- Task: hang an ultrasonic canopy sensor under a sloping arm, so that it looks straight down.
- Arm: 20 mm square tube, crossed by one M6 bolt, the datum. The part lies against the arm's rear face. The arm's slope is reset by hand, and the sensor must be brought plumb again with the same bolt.
- Sensor: 60 g, body 32 mm square and 38 mm high, with an M8 stud 12 mm long on top. Its top should be 100 to 130 mm below the bolt, so that the arm stays out of its view.
- Load: a plant may catch the sensor with 50 N.
- Spray, fertiliser; as light as is practical at the end of a long arm.
- 80 pieces a year.

One bolt through a plain bar does both jobs: it clamps, and when loosened it lets the bar swing back to plumb.

I use 25 x 20 mm flat bar in 6061 aluminium, sawn to 125 mm. A folded strip would be lighter, but would need a nut and a second bend for the stud. The bar takes an M8 thread straight into its lower end, 14 mm deep for the 12 mm stud, with 6 mm of metal left on the thin sides. It weighs about 165 g.

The 6.6 mm cross hole lies 12 mm below the top, which puts the sensor 113 mm below the bolt. A 50 N catch at the sensor's foot gives 50 x 0.151 = 7.6 N m, only about 6 MPa at the bolt's hole. The bolt's grip may slip first, and the sensor then only needs straightening. Tumbled and powder-coated, with the thread masked.

The part in build123d (millimetres):

```python
"""Sensor hanger."""

from math import radians, tan
from build123d import *

AHEAD = Vector(0, 1, 0)
UP = Vector(0, 0, 1)
CLEAR = {3: 3.4, 4: 4.5, 5: 5.5, 6: 6.6, 8: 9, 10: 11, 12: 13}  # ISO 273 clearance holes
PITCH = {3: 0.5, 4: 0.7, 5: 0.8, 6: 1, 8: 1.25, 10: 1.5, 12: 1.75}
POST = 25
SLIM = 20
ARM_TAIL = 12
HANGER_L = 125
BASE = (Align.CENTER, Align.CENTER, Align.MIN)
CUT = Mode.SUBTRACT


def boss(d, length, way, *spots, mode=Mode.ADD):
    """Round stubs that start at the spots and run along way."""
    with Locations(*(Plane(Vector(spot), z_dir=way) for spot in spots)):
        Cylinder(d / 2, length, align=BASE, mode=mode)


def drill(d, depth, way, *spots):
    boss(d, depth, way, *spots, mode=CUT)


def blind(d, depth, way, *spots):
    """Holes that end in the drill's point."""
    drill(d, depth, way, *spots)
    with Locations(*(Plane(Vector(spot) + way * depth, z_dir=way) for spot in spots)):
        Cone(d / 2, 0, d / 2 / tan(radians(59)), align=BASE, mode=CUT)


def tap(size, depth, way, *spots):
    """Blind tapped holes: the core drill goes four pitches deeper."""
    drill(size, depth, way, *spots)
    blind(round(size - PITCH[size] + 0.01, 1), depth + 4 * PITCH[size], way, *spots)


def block(x, y, z, mode=Mode.ADD):
    """A box between two values on each axis."""
    with Locations((sum(x) / 2, sum(y) / 2, sum(z) / 2)):
        Box(abs(x[1] - x[0]), abs(y[1] - y[0]), abs(z[1] - z[0]), mode=mode)


HANGER_THREAD = 14

with BuildPart() as hanger:
    block((-POST / 2, POST / 2), (-SLIM / 2, SLIM / 2), (ARM_TAIL - HANGER_L, ARM_TAIL))
    drill(CLEAR[6], SLIM, AHEAD, (0, -SLIM / 2, 0))
    tap(8, HANGER_THREAD, UP, (0, 0, ARM_TAIL - HANGER_L))

result = hanger.part
```
